Between the right hip of a walking brace and its thigh bar sits this bracket. It swings 100 degrees forward for sitting and is otherwise locked, passing 60 N m. Ten a year.

Datum: the hip axis at the joint's middle; x outward, y back, z up.

- It straddles a lever 20 mm wide on two 17 mm sleeves; the bush flanges outside them are 31 mm apart.
- The lever's lug, 10 mm wide, reaches down to z -50 with its front at y -14. It must stop there when upright and leave toward the back.
- A lock plunger's 11 mm bush enters from outside at z -42; its head seats at x 15.5.
- Thigh bar: 35 × 11 mm, inner face at x -21, top at z -60. Six M4 screws from inside at y ±8, z -79, -93 and -107.
- Behind: a release finger on a 10 × 10 mm bush at (28.5, -38), x -20.2 to -10.2, its heel resting at y 21; and an M6 wire adjuster at x -11.7, (32, -104), leaning 16 degrees, pushed up by its sheath with 1,500 N.

The bracket has to be a fork above and a socket below, stiff enough to keep the hip bores in line. I mill it from 7075-T6 and anodise it.

The fork's gap is 20.4 mm and its ears are 5.3 mm thick, with 4.5 mm of metal round each 17 mm bore. A slot, 15.4 mm wide and open to the back, takes the lug. Its floor at y -14.2 is the upright stop.

The bar lies in a channel, 35.2 mm wide and 11 mm deep, so its walls help the screws. If the six M4 took all 60 N m, the corner ones would carry 60,000 × 16.1 / 1,168 = 830 N. They have 9 mm of thread. Pockets between them, 10 mm deep, leave 2 mm outside and save weight.

Two lugs grow from the flat back at y 21, where the finger's heel rests. The upper leaves 2.5 mm round the finger's bush. The lower gives the adjuster 7 mm of thread, square to its wire.

The model, in build123d:

```python
"""Right bracket. It is drawn as the left one, with x outward as in the brief, and mirrored at the end: in the result, outward is -x."""

import functools
import math
from build123d import *

HIP_X = 211
KNEE_X = 190
INSIDE_R = {6: 3.2, 8: 4.2, 10: 5.2, 12: 6.5}  # milled inside corners, by the cutter's diameter
LEAD_IN = 0.3
FORK_BORE = 17
LEVER_W = 20
LUG_W = 10
LUG_FRONT = -14
LUG_END = -50
LOCK_Z = -42
FORK_GAP, FORK_W, EAR_R, BRACKET_TOP, BRACKET_BOTTOM, BRACKET_W, BRACKET_BACK = LEVER_W + 0.4, 31, 13, -32, -114, 42, 2
LUG_SLOT, LUG_SLOT_FLOOR, LUG_SLOT_END = LUG_W + 0.4, LUG_FRONT - 0.2, LUG_END - 5.2
BAR_SCREW_Z, BAR_PITCH, BAR_ROW = -79, 14, 8
BRACKET_POCKETS, BRACKET_POCKET_DEPTH = [(-68, 34, 11), (-87.5, 8.6, 39)], 10  # behind the bar: z, width, height
BRACKET_DIMPLES = (9, [(k * 12.8, BAR_SCREW_Z - n * BAR_PITCH) for n in (0.5, 1.5) for k in (-1, 1)])  # between its screws, as deep
BRACKET_BORES, BRACKET_BORE_D, BRACKET_BORE_END = [(9, -56.5)], 8, -17  # from the back, for lightness
BEVEL_DEPTH, BEVEL_H = 8, 12  # the channel for the bar runs out in a slope
BADGE = (4, -48, 15, 19, 2.5)  # raised pad on the front: x, z, width, height, rise
BUSH_D = 11
TRIP_AT = (28.5, -38)
TRIP_X = -10.1
TRIP_BEARING = (8, 10, 10)
TRIP_FLOAT = 0.1
TRIP_LUG_X, TRIP_LUG_R, TRIP_LUG_FOOT = (TRIP_X - TRIP_FLOAT - TRIP_BEARING[2], TRIP_X - TRIP_FLOAT), 7.5, -54
EYE_SCREW = (5, 3.2, 8, 2)
PULL_X = TRIP_X - EYE_SCREW[1] / 2
ADJUSTER_AT = (32, -104)
ADJUSTER_LEAN = 16
ADJUSTER_LUG = (10.5, 7)
BAR_IN, BAR_T, BAR_W, BAR_TOP = KNEE_X - HIP_X, 11, 35, -60
CHANNEL_W = BAR_W + 0.2  # in the bracket
BAR_SCREWS = [(k * BAR_ROW, BAR_SCREW_Z - n * BAR_PITCH) for n in range(3) for k in (-1, 1)]


def polar(r, angle, at=(0, 0)):
    return at[0] + r * math.cos(math.radians(angle)), at[1] + r * math.sin(math.radians(angle))


def runs(corners, closed=False):
    """Straights (a, b) and bends (a, b, middle, radius, angle) through corners (u, v, radius)."""
    n, out = len(corners), []
    points = [Vector(c[0], c[1]) for c in corners]
    for k, p in enumerate(points):
        r = corners[k][2] if len(corners[k]) > 2 and (closed or 0 < k < n - 1) else 0
        if not r:
            out.append((p, p))
            continue
        before, after = (p - points[k - 1]).normalized(), (points[(k + 1) % n] - p).normalized()
        angle = math.atan2(before.cross(after).Z, before.dot(after))
        if abs(angle) < 1e-6:
            out.append((p, p))
            continue
        reach = r * math.tan(abs(angle) / 2)
        out.append((p - before * reach, p + after * reach, p + (after - before).normalized() * r * (1 / math.cos(angle / 2) - 1), r, math.degrees(angle)))
    chain = []
    for k, bend in enumerate(out):
        if len(bend) > 2:
            chain.append(bend)
        if (closed or k < n - 1) and (out[(k + 1) % n][0] - bend[1]).length > 1e-6:
            chain.append((bend[1], out[(k + 1) % n][0]))
    return chain


def outline(corners):
    """A face bounded by corners (u, v) or (u, v, radius)."""
    face = Face(Wire([Edge.make_line(*r) if len(r) == 2 else Edge.make_three_point_arc(r[0], r[2], r[1]) for r in runs(corners, True)]))
    return face if face.normal_at().Z > 0 else -face


def side_view(x):
    """The plane for a (y, z) sketch; it faces outward."""
    return Plane.YZ.offset(x)


def front_view(y):
    """The plane for an (x, z) sketch; it faces forward."""
    return Plane.XZ.offset(-y)


def outer_face(x, *spots):
    """Places for holes that are drilled inward."""
    return [Location((x, *at), (0, 90, 0)) for at in spots]


def inner_face(x, *spots):
    return [Location((x, *at), (0, -90, 0)) for at in spots]


def channel(top):
    """The bracket's channel for the bar."""
    half = CHANNEL_W / 2
    return outline([(-half, top, INSIDE_R[8]), (-half, BRACKET_BOTTOM - 10), (half, BRACKET_BOTTOM - 10), (half, top, INSIDE_R[8])])


def on_adjuster(u, v, *radius):
    """From the middle of its lug's underside: u backward, v up along the wire."""
    return *polar(v, 90 - ADJUSTER_LEAN, polar(u, -ADJUSTER_LEAN, ADJUSTER_AT)), *radius


def bracket_lugs():
    """On the bracket's back, for the trip and for its wire's adjuster: x from and to, and the outline."""
    back, (y, z), r, (w, h), lean = BRACKET_W / 2, TRIP_AT, TRIP_LUG_R, ADJUSTER_LUG, math.tan(math.radians(ADJUSTER_LEAN))
    top, root = on_adjuster(w / 2, h, 2), INSIDE_R[6]
    above, below = top[1] + (top[0] - back) * lean, ADJUSTER_AT[1] + (ADJUSTER_AT[0] - back) * lean
    into_back = lambda z_root, way: [(back, z_root, root), (back, z_root + way * 5), (back - 1, z_root + way * 5)]
    return [(TRIP_LUG_X, [(back - 1, TRIP_LUG_FOOT), (back, TRIP_LUG_FOOT), (back, BRACKET_TOP), (back + 1.5, BRACKET_TOP, INSIDE_R[12]), (y - 2, z + r, r),
                          (y + r, z + r, r), (y + r, z - r + 1, r), *into_back(TRIP_LUG_FOOT, -1)]),
            ((PULL_X - w / 2, PULL_X + w / 2), [*into_back(above, 1)[::-1], top, on_adjuster(w / 2, 0, 2), *into_back(below, -1)])]


@functools.cache
def make_left_bracket():
    """A fork round the hip lever, on a foot that takes the thigh bar."""
    half, gap, wide, bar_face = FORK_W / 2, FORK_GAP / 2, BRACKET_W / 2, BAR_IN + BAR_T
    with BuildPart() as bracket:
        with BuildSketch(Plane.XZ):
            add(outline([(BAR_IN, BRACKET_BOTTOM), (BRACKET_BACK - 6, BRACKET_BOTTOM), (BRACKET_BACK, BRACKET_BOTTOM + 7), (BRACKET_BACK, -68, 16), (half, -60), (half, 20),
                         (gap, 20),
                         (gap, BRACKET_TOP, INSIDE_R[10]), (-gap, BRACKET_TOP, INSIDE_R[10]), (-gap, 20), (-half, 20), (-half, BRACKET_TOP - 2, INSIDE_R[10]),
                         (BAR_IN, BRACKET_TOP - 12)]))
        extrude(amount=wide, both=True)
        with BuildSketch(Plane.YZ):  # the ears
            add(outline([(-wide, -130), (wide, -130), (wide, BRACKET_TOP), (EAR_R, BRACKET_TOP, INSIDE_R[12]), (EAR_R, EAR_R, EAR_R),
                         (-EAR_R, EAR_R, EAR_R), (-EAR_R, BRACKET_TOP, INSIDE_R[12]), (-wide, BRACKET_TOP)]))
        extrude(amount=30, both=True, mode=Mode.INTERSECT)
        with BuildSketch(front_view(-wide)):
            with Locations(BADGE[:2]):
                RectangleRounded(*BADGE[2:4], 3)
        extrude(amount=BADGE[4])
        with BuildSketch(side_view(bar_face)):
            add(channel(BAR_TOP))
        extrude(amount=-BAR_T, mode=Mode.SUBTRACT)
        for x, top in ((BAR_IN + BEVEL_DEPTH, BAR_TOP), (BAR_IN, BAR_TOP + BEVEL_H)):
            with BuildSketch(side_view(x)):
                add(channel(top))
        loft(mode=Mode.SUBTRACT)
        with BuildSketch(side_view(bar_face)):
            for z, width, height in BRACKET_POCKETS:
                with Locations((0, z)):
                    RectangleRounded(width, height, INSIDE_R[8])
            with Locations(*BRACKET_DIMPLES[1]):
                Circle(BRACKET_DIMPLES[0] / 2)
        extrude(amount=BRACKET_POCKET_DEPTH, mode=Mode.SUBTRACT)
        with BuildSketch(front_view(BRACKET_BORE_END)):
            with Locations(*BRACKET_BORES):
                Circle(BRACKET_BORE_D / 2)
        extrude(amount=-BRACKET_W, mode=Mode.SUBTRACT)
        with BuildSketch(front_view(LUG_SLOT_FLOOR)):  # for the lever's lug
            add(outline([(-gap, 0), (-gap, LUG_SLOT_END, INSIDE_R[10]), (LUG_SLOT / 2, LUG_SLOT_END, INSIDE_R[10]), (LUG_SLOT / 2, 0)]))
        extrude(amount=-BRACKET_W, mode=Mode.SUBTRACT)
        with Locations(*outer_face(half, (0, 0)), *inner_face(-half, (0, 0))):
            CounterSinkHole(FORK_BORE / 2, FORK_BORE / 2 + LEAD_IN, counter_sink_angle=90)
        with Locations(*outer_face(half, (0, LOCK_Z))):
            CounterSinkHole(BUSH_D / 2, BUSH_D / 2 + LEAD_IN, half, 90)
        with Locations(*outer_face(0, *BAR_SCREWS)):  # M4
            Hole(2)
        for (x0, x1), corners in bracket_lugs():
            with BuildSketch(side_view(x0)):
                add(outline(corners))
            extrude(amount=x1 - x0)
        with Locations(*outer_face(0, TRIP_AT)):
            Hole(TRIP_BEARING[1] / 2)
        with Locations(Location((PULL_X, *on_adjuster(0, 0)), (180 - ADJUSTER_LEAN, 0, 0))):  # M6
            Hole(3, ADJUSTER_LUG[1])
    return bracket.part


shape = make_left_bracket()

with BuildPart() as piece:
    add(shape.mirror(Plane.YZ))

result = piece.part
```
